Each of a boat's two ducted thrusters needs an outlet that narrows the jet. That makes 300 a year.

Datum: the shoulder at the duct's after end, on the shaft's axis; x aft. The duct is 76 mm in diameter outside. From the shoulder a plastic spigot, 69.8 mm tapering to 69.5, runs 11.7 mm aft. At x 7 it has three drilled dimples, 3.4 mm wide and 1.4 mm deep at the point, one below and one on each side. The propeller, 62 mm in diameter, ends at x 17, and the shaft at x 27. The boat's fender ends at x 51 and should touch a quay first.

The hull closes over the top of the duct with a gap of 2 mm, so no tool reaches the part's front end from above. The part comes off whenever a propeller is changed. It must hold against the thruster's whole peak thrust, 150 N, in fresh or brackish water, and survive stones on a ramp.

Stones and repeated removal speak for metal. It is round throughout, so I turn it from 6061 tube and anodise it against the water.

The front is a 70 mm socket, 12 mm deep, that slides over the spigot, with the duct's 76 mm outside carried on flush. Behind it the bore stays at 64 mm until x 22, 5 mm past the propeller. From there the bore narrows to 54 mm, which cuts the area to 0.71 and speeds up the jet. The nozzle ends at x 50, just inside the fender, with a 3 mm wall at the mouth.

Three M3 set screws at x 7 sit in the spigot's dimples, one below and one on each side, where a key can reach. So they hold by their tips, not by friction alone. If the full 150 N ever pulled on the nozzle, each would hold 50 N. Their thread is only the socket's 3 mm wall, so they must not be forced.

The part in CadQuery (millimetres):

```python
"""Nozzle. Here z points aft and x down, and the duct's shoulder, the brief's x 0, lies at z = 125."""

import math

import cadquery as cq

DUCT_R = 38
THROAT_R = 32
SPIGOT_R = 35
DUCT_END = 125
SPIGOT_L = 12
NOZZLE_L = 50
NOZZLE_MOUTH = 30
NOZZLE_SCREW_X = 7
NOZZLE_SCREWS = (-90, 0, 90)
EDGE = 0.5  # chamfer

start, seat, end = DUCT_END, DUCT_END + SPIGOT_L, DUCT_END + NOZZLE_L

# the mouth's chamfer is measured along the slanted outside
run, rise = DUCT_R - NOZZLE_MOUTH, end - (seat + 4)
slant = math.hypot(run, rise)

nozzle = (
    cq.Workplane("XZ")
    .polyline([
        (SPIGOT_R, start + EDGE),
        (SPIGOT_R + EDGE, start),
        (DUCT_R, start),
        (DUCT_R, seat + 4),
        (NOZZLE_MOUTH + EDGE * run / slant, end - EDGE * rise / slant),
        (NOZZLE_MOUTH - EDGE, end),
        (NOZZLE_MOUTH - 3, end),
        (THROAT_R, seat + 10),
        (THROAT_R, seat),
        (SPIGOT_R, seat),
    ])
    .close()
    .revolve(360, (0, 0, 0), (0, 1, 0))
)

screw_hole = (
    cq.Workplane("YZ", origin=(SPIGOT_R - 1, 0, DUCT_END + NOZZLE_SCREW_X))
    .circle(3 / 2)
    .extrude(5)
)
for a in NOZZLE_SCREWS:
    nozzle = nozzle.cut(screw_hole.rotate((0, 0, 0), (0, 0, 1), a))

result = nozzle
```
